A cross bracket is slipped over the end of a 30 mm square bar, and something must stop it from being pulled off again. The pull is 192 N along the bar, 52 mm above its axis, in an indoor assembly tool. Take the corner where the bracket's front face meets the bar's top as datum. The bracket offers two M4 threads, 7 mm either side of the bar's centre line and 4 mm above the bar. The bar has an M6 thread on its centre line, 8 mm in front of the bracket. Both joints must draw tight although the parts vary by a tenth or two. 20 tools a year need one each.

The part is a plain block in the corner, pulled against both faces: 22 mm wide, 19 mm long and 14 mm high. It is milled from 6061 aluminium in two set-ups, and the two long holes are drilled in a jig.

The M4 holes are 4.5 mm and the M6 hole 6.6 mm. This play lets the block settle on the bracket and on the bar before the screws are tightened.

The M6 head sinks into an 11 mm counterbore, 6 mm deep, and ends flush with the top. Its seat lies 8 mm above the bar, so an M6 × 20 screw grips 12 mm in the bar. M4 × 30 screws pass the 19 mm length and grip 11 mm in the bracket. Tilting about the bar's lower face raises the pull on them to 192 N × 67 / 34 = 380 N, far below what they clamp. At least 1.4 mm of metal stays between the crossing holes.

CAD program (build123d, mm):

```python
"""Bar clamp."""

from build123d import *

CLEARANCE = {3: 3.4, 4: 4.5, 5: 5.5, 6: 6.6, 8: 9.0}  # ISO 273 medium
COUNTERBORE = {5: 9.5, 6: 11.0, 8: 14.0}
BAR_THREAD = 6
CLAMP_W, CLAMP_L, CLAMP_H, CLAMP_SEAT = 22, 19, 14, 8
CLAMP_HOLE = 8  # from the bracket's face
CLAMP_SCREW = 4
CLAMP_SCREW_X = 7
CLAMP_SCREW_Z = 4
Y = Vector(0, 1, 0)


def facing(point, z_dir, x_dir=None):
    """A place whose z axis points along z_dir."""
    z_dir = Vector(z_dir).normalized()
    if x_dir is not None:
        x_dir = Vector(x_dir) - z_dir * z_dir.dot(Vector(x_dir))
    return Plane(origin=point, x_dir=x_dir, z_dir=z_dir).location


CLAMP_SCREW_HOLES = [facing((side * CLAMP_SCREW_X, -CLAMP_L, CLAMP_SCREW_Z), -Y) for side in (-1, 1)]

with BuildPart() as clamp:
    Box(CLAMP_W, CLAMP_L, CLAMP_H, align=(Align.CENTER, Align.MAX, Align.MIN))
    with Locations((0, -CLAMP_HOLE, CLAMP_H)):
        CounterBoreHole(CLEARANCE[BAR_THREAD] / 2, COUNTERBORE[BAR_THREAD] / 2, CLAMP_H - CLAMP_SEAT)
    with Locations(CLAMP_SCREW_HOLES):
        Hole(CLEARANCE[CLAMP_SCREW] / 2)

result = clamp.part
```
